This housing holds the 104 mm ball of a three-way valve for farm chemicals at 8 bar and 50 °C, outdoors. Measured from the ball's centre, a cover closes it 58 mm out on each side, entering with a 108.2 mm spigot, a 3.5 mm O-ring at 48.6 to 53 mm and a 113.2 mm shoulder behind that; four M10 bolts on a 98 mm square clamp both covers, and the ball goes in from one end. The lower port faces down at 81 mm (76 mm bore, 114 mm flange, 99 × 3 mm gasket recess, 40° V-band) and feeds the ball's 63 mm opening, while on top a 22 mm stem thrusts up at 57 mm and a stop carrier, with a 54.3 mm recess roofed at 81.5 mm, brings 30 N·m; we make 6,000 a year and mould no section over 6.5 mm.

Pressure, chemicals and 6,000 a year point to injection-moulded polypropylene with 30% glass. It must be a black, UV-stabilised grade, since sunlight makes plain polypropylene brittle. The chamber is 113.6 mm across, which squeezes the O-rings by about 0.8 mm, and a 20° lead-in, 4 mm long, lets them enter unhurt. The barrel is 124 mm outside, so away from the cored joint faces its wall is mostly 5.2 to 5.7 mm. Under the bolt holes it thins to 3.4 mm, where the hoop stress is 0.8 × 56.8 / 3.4 = 13 MPa.

The 6.5 mm limit shapes the rest. The square end flanges are cored 6 mm deep from the joint face, and the bolt sleeves are cored at their feet. The lower port's outside draws in where its bore narrows from 76 to 64 mm, which keeps the wall near 5 mm. A collar inside the chamber carries the hoop load round that opening, and haunches thicken the throat, where the clamp's pull bends it. On top, a stem boss, a ring and four ribs form a turret of 54.6 mm, 0.3 mm tight in the stop carrier's recess for an ultrasonic weld.

The model, in build123d:

```python
"""Body."""

from math import radians, sqrt, tan
from build123d import *

DRAFT = 0.6
SLOPE = tan(radians(DRAFT))
PLAY = 0.2
PORT_R, FLANGE_R, GASKET_R, GASKET_DEPTH = 38, 57, 49.5, 3
FLANGE_RIM, NECK_R, ROOT_FILLET = 5, 43.5, 5  # slim, so that no section passes 6.5 mm
MOUTH_R, MOUTH_ANGLE, MOUTH_BLEND = 43.5, 48, 3  # a flared mouth keeps the root's wall even
FLANGE_BACK = 20  # the flank of a 40 degree V-band
BOTTOM_FACE = 81
BORE_R = 32  # each port narrows to the ball's bore
BODY_END, BARREL_R = 58, 62
SQUARE, SQUARE_THICK = 126, 9
BOLT_PITCH, SLEEVE_R = 98, 11
BOLT_CIRCLE_R, CORNER_R = BOLT_PITCH / sqrt(2), (SQUARE - BOLT_PITCH) / 2
PANEL, PANEL_DEPTH = (57, 50), 0.5
CHAMBER_R, BODY_RING_ROOM, LEAD_IN, LEAD_ANGLE = 56.8, 4.4, 4, 20
SHOULDER = BODY_END - LEAD_IN - 1  # backs the O-ring beyond the lead-in
CHAMBER_RIBS, CHAMBER_RIB = 8, (3.8, 2.5)  # keep the O-rings in place under suction
BOLT_HOLE_R, CORE_R, CORE_FILLET, KEEL = 6.4, 60.2, 1.5, 60.6  # the cores from the ends reach to CORE_R
VALLEY = [(18, -59.2), (27, -57.8), (45, -57.8)]  # floor of the hollow beside a lower sleeve
FACE_RING_R, FACE_RIM, FACE_POCKET, FACE_RIB = 59.7, 2, 6, 3  # coring of the joint faces
THROAT_R, THROAT = 37, (63, 67.2)  # the bottom neck draws in under the barrel
HAUNCH_TOP, HAUNCH_WIDTH = 60, 58
PORT_COLLAR_R, PORT_COLLAR_TOP = 35.5, 47
TURRET_R, TURRET_WALL, TURRET_RIB, TURRET_FLOOR_R, STEM_BOSS_R = 27.3, 3.2, 3, 61, 15
TOWER_WALL = 3
PAD_TOP = 85
TURRET_TOP = PAD_TOP - TOWER_WALL - 0.5
STEM_BORE_R = 11
COLLAR_R = 18.5
COLLAR_TOP = 55.5
THRUST_THICK = 1.5
THRUST_FACE = COLLAR_TOP + THRUST_THICK


def turned(points, axis=Axis.Z, rounds=(), mode=Mode.ADD):
    """Revolves (radius, place along the axis) points; rounds: (index, radius)."""
    flat = [(r, a) if axis == Axis.Z else (a, r) for r, a in points]
    with BuildSketch(Plane.XZ) as profile:
        Polygon(*flat, align=None)
        for index, radius in rounds:
            fillet(profile.vertices().sort_by_distance(flat[index])[0], radius)
    return revolve(profile.sketch, axis, mode=mode)


def post(radius, length, narrow_end=Align.MIN, mode=Mode.ADD):
    """A drafted round post or core pin, placed by its narrow end: MIN grows up, MAX down."""
    radii = [radius, radius + SLOPE * length][::1 if narrow_end == Align.MIN else -1]
    Cone(*radii, length, align=(Align.CENTER, Align.CENTER, narrow_end), mode=mode)


def drafted(faces, root, height, mode=Mode.ADD):
    """Stands flat outlines on the plane root, narrowing along its normal."""
    add([root * Solid.extrude_taper(face, (0, 0, height), DRAFT) for face in faces], mode=mode)


def flange_outline(face):
    """The outside of a clamp flange, from the neck to the face."""
    root = FLANGE_RIM + (FLANGE_R - NECK_R) * tan(radians(FLANGE_BACK))
    return [(NECK_R, face - root), (FLANGE_R, face - FLANGE_RIM), (FLANGE_R - 0.1, face)]


def port_outline(face):
    """The gasket recess and the mouth, from the face to the bore."""
    floor = face - GASKET_DEPTH
    return [(GASKET_R + PLAY, face), (GASKET_R, floor), (MOUTH_R, floor),
            (PORT_R, floor - (MOUTH_R - PORT_R) * tan(radians(MOUTH_ANGLE)))]


def bolt_places():
    return GridLocations(BOLT_PITCH, BOLT_PITCH, 2, 2)


def ribbed_ring(inner, outer, count, rib):
    """The pockets between radial ribs."""
    with BuildSketch() as ring:
        Circle(outer)
        Circle(inner, mode=Mode.SUBTRACT)
        with PolarLocations(outer / 2, count, 180 / count):
            Rectangle(outer + 1, rib, mode=Mode.SUBTRACT)
    return ring.faces()


def joint_pockets(face, square, ring_r, walls):
    """Core a joint face out to a rim, a ring, eight ribs and the walls round the bolts."""
    with BuildSketch() as outline:
        RectangleRounded(square - 2 * FACE_RIM, square - 2 * FACE_RIM, CORNER_R - FACE_RIM)
        if square < SQUARE:  # only for a smaller square, with bosses that stand out of it; not used here
            with bolt_places():
                Circle(CORNER_R - FACE_RIM)
            fillet([v for v in outline.vertices() if min(abs(v.X), abs(v.Y)) < BOLT_PITCH / 2 - 1], 2)
        ring = Circle(ring_r, mode=Mode.PRIVATE)
        rib = Rectangle(2 * SQUARE, FACE_RIB, mode=Mode.PRIVATE)
    ribs = [Rot(Z=angle) * rib.face() for angle in range(0, 180, 45)]
    with BuildPart() as pockets:
        drafted(outline.faces(), face, FACE_POCKET)
        drafted([ring.face(), *ribs, *walls], -face.offset(FACE_POCKET), FACE_POCKET, Mode.SUBTRACT)
        # round corners where the bolts' load enters the ring
        corners = [e for e in pockets.edges() if e.bounding_box().size.X > FACE_POCKET / 2]
        fillet([e for e in corners if abs(abs(e.center().Y) - abs(e.center().Z)) < CORNER_R], 0.6)
    return pockets.part


def bolt_holes(wall=0):
    """Each is drawn out toward the barrel, which cores the foot of its sleeve."""
    with BuildSketch() as holes:
        with PolarLocations(BOLT_CIRCLE_R, 4, 45):
            Circle(BOLT_HOLE_R + wall)
            Rectangle(BOLT_CIRCLE_R - CORE_R + wall, 2 * (BOLT_HOLE_R + wall), align=(Align.MAX, Align.CENTER))
        if not wall:
            fillet([v for v in holes.vertices() if Vector(v).length < BARREL_R], CORE_FILLET)
    return holes.sketch


def end_cores():
    """Bolt holes, and the hollows beside the lower sleeves, from the -x end to the middle."""
    with BuildSketch() as valleys:
        Polygon(*VALLEY, (VALLEY[-1][0], -BOLT_PITCH / 2), (VALLEY[0][0], -BOLT_PITCH / 4), align=None)
        mirror(about=Plane.YZ)
        Circle(CORE_R, mode=Mode.SUBTRACT)
        add(bolt_holes(FACE_RIM), mode=Mode.SUBTRACT)
    with BuildPart() as cores:
        drafted(bolt_holes().faces() + valleys.faces(), Plane.YZ.offset(-BODY_END), BODY_END)
    return cores.part


def upright_core():
    """Bottom port, room for the stem's collar, and stem bore, in one line."""
    port = [*port_outline(BOTTOM_FACE), (PORT_R - 0.1, THROAT[1] + 3), (BORE_R, THROAT[0] + 1.2)]
    lead, step = THRUST_FACE + 2, 5 - PORT_COLLAR_TOP
    with BuildPart() as core:
        turned([(0, -BOTTOM_FACE), *[(r, -z) for r, z in port], (BORE_R - 0.25, step),
                (COLLAR_R + 1.6, step), (COLLAR_R + 0.5, THRUST_FACE), (STEM_BORE_R + 1, THRUST_FACE),
                (STEM_BORE_R + SLOPE * (PAD_TOP - lead), lead), (STEM_BORE_R, PAD_TOP), (0, PAD_TOP)],
               rounds=[(3, MOUTH_BLEND), (5, 2), (6, 4)])
    return core.part


inner, room = BODY_END - SQUARE_THICK, SHOULDER - BODY_RING_ROOM
half = BOLT_PITCH / 2
with BuildPart() as body:
    # barrel and bolt sleeves
    with BuildSketch(Plane.YZ) as section:
        Circle(BARREL_R)
        with PolarLocations(BOLT_CIRCLE_R, 4, 45):
            Circle(SLEEVE_R)
        fillet(section.vertices(), 1)
    extrude(amount=-BODY_END)
    # square end flange; its inner face is a shallow cone, for draft
    turned([(0, 2 - inner), (SQUARE, -2 - inner), (SQUARE, -BODY_END), (0, -BODY_END)], Axis.X)
    fillet([e for e in body.edges() if abs(e.center().X + inner) < 1 and e.bounding_box().size.X < 1], 1)
    with BuildSketch(mode=Mode.PRIVATE) as outline:
        RectangleRounded(SQUARE, SQUARE, CORNER_R)
        offset(amount=SLOPE * BODY_END)
    drafted(outline.faces(), -Plane.YZ, BODY_END, Mode.INTERSECT)
    # a keel ties the lower sleeves to the bottom port
    with BuildSketch(Plane.YZ):
        Polygon((-half, -half - SLEEVE_R), (0, -KEEL), (half, -half - SLEEVE_R), (half, -half), (-half, -half),
                align=None)
    extrude(amount=-inner - 2)
    # cored from the end
    add(end_cores(), mode=Mode.SUBTRACT)
    add(joint_pockets(Plane.YZ.offset(-BODY_END), SQUARE, FACE_RING_R, bolt_holes(FACE_RIB).faces()),
        mode=Mode.SUBTRACT)
    mirror(about=Plane.YZ)
    # marking panel, and its twin on the far side
    with BuildPart(mode=Mode.SUBTRACT):
        with BuildSketch(Plane.XZ):
            RectangleRounded(*PANEL, 4)
        extrude(amount=SQUARE, both=True)
        Cylinder(BARREL_R - PANEL_DEPTH, SQUARE, rotation=(0, 90, 0), mode=Mode.SUBTRACT)
    # bottom port
    port = [(0, half - 3), (THROAT_R, half - 3), (THROAT_R, THROAT[0]), (NECK_R, THROAT[1]),
            *flange_outline(BOTTOM_FACE), (0, BOTTOM_FACE)]
    turned([(r, -z) for r, z in port], rounds=[(2, 2.5), (4, ROOT_FILLET), (6, 0.6)])
    # haunches thicken the throat under the sleeves, where the clamp's pull bends it most
    with BuildPart():
        turned([(0, -HAUNCH_TOP), (THROAT_R, -HAUNCH_TOP), (NECK_R, -THROAT[1]), (0, -THROAT[1])])
        Box(HAUNCH_WIDTH, SQUARE, 2 * BOTTOM_FACE, mode=Mode.INTERSECT)
    # turret for the stop carrier, on a sunk floor: stem boss, thrust pad, ring and four ribs
    with BuildPart(mode=Mode.SUBTRACT):
        with Locations((0, 0, half)):
            post(TURRET_R + 4, half)
        Cylinder(TURRET_FLOOR_R, SQUARE, rotation=(0, 90, 0), mode=Mode.SUBTRACT)
    with BuildPart():
        with Locations((0, 0, TURRET_TOP)):
            post(TURRET_R, TURRET_TOP - half, Align.MAX)
        drafted(ribbed_ring(STEM_BOSS_R, TURRET_R - TURRET_WALL, 4, TURRET_RIB),
                -Plane.XY.offset(TURRET_TOP), TURRET_TOP - half, Mode.SUBTRACT)
    for radius, top in ((COLLAR_R + 3.5, THRUST_FACE + 4.3), (STEM_BOSS_R - 0.1, PAD_TOP)):
        with Locations((0, 0, top)):
            post(radius, top - half, Align.MAX)
    # chamber, with a lead-in for an O-ring at each end, and ribs between the two rings
    chamber = [(CHAMBER_R - SLOPE * room, 0), (CHAMBER_R, room), (CHAMBER_R + 0.06, BODY_END - LEAD_IN),
               (CHAMBER_R + LEAD_IN * tan(radians(LEAD_ANGLE)), BODY_END), (0, BODY_END)]
    turned([*chamber, *[(r, -x) for r, x in chamber[:0:-1]]], Axis.X, mode=Mode.SUBTRACT)
    with BuildSketch(Plane.YZ):
        with PolarLocations(CHAMBER_R - 1, CHAMBER_RIBS, 180 / CHAMBER_RIBS):
            Rectangle(*CHAMBER_RIB)
    extrude(amount=room, both=True, taper=DRAFT)
    # a collar inside the chamber carries the barrel's hoop load round the port
    with BuildPart():
        with BuildSketch(Plane.XY.offset(-BOTTOM_FACE)):
            Circle(PORT_COLLAR_R)
        extrude(amount=BOTTOM_FACE - PORT_COLLAR_TOP)
        Cylinder(CHAMBER_R + 1, SQUARE, rotation=(0, 90, 0), mode=Mode.INTERSECT)
    add(upright_core(), mode=Mode.SUBTRACT)

result = body.part
```
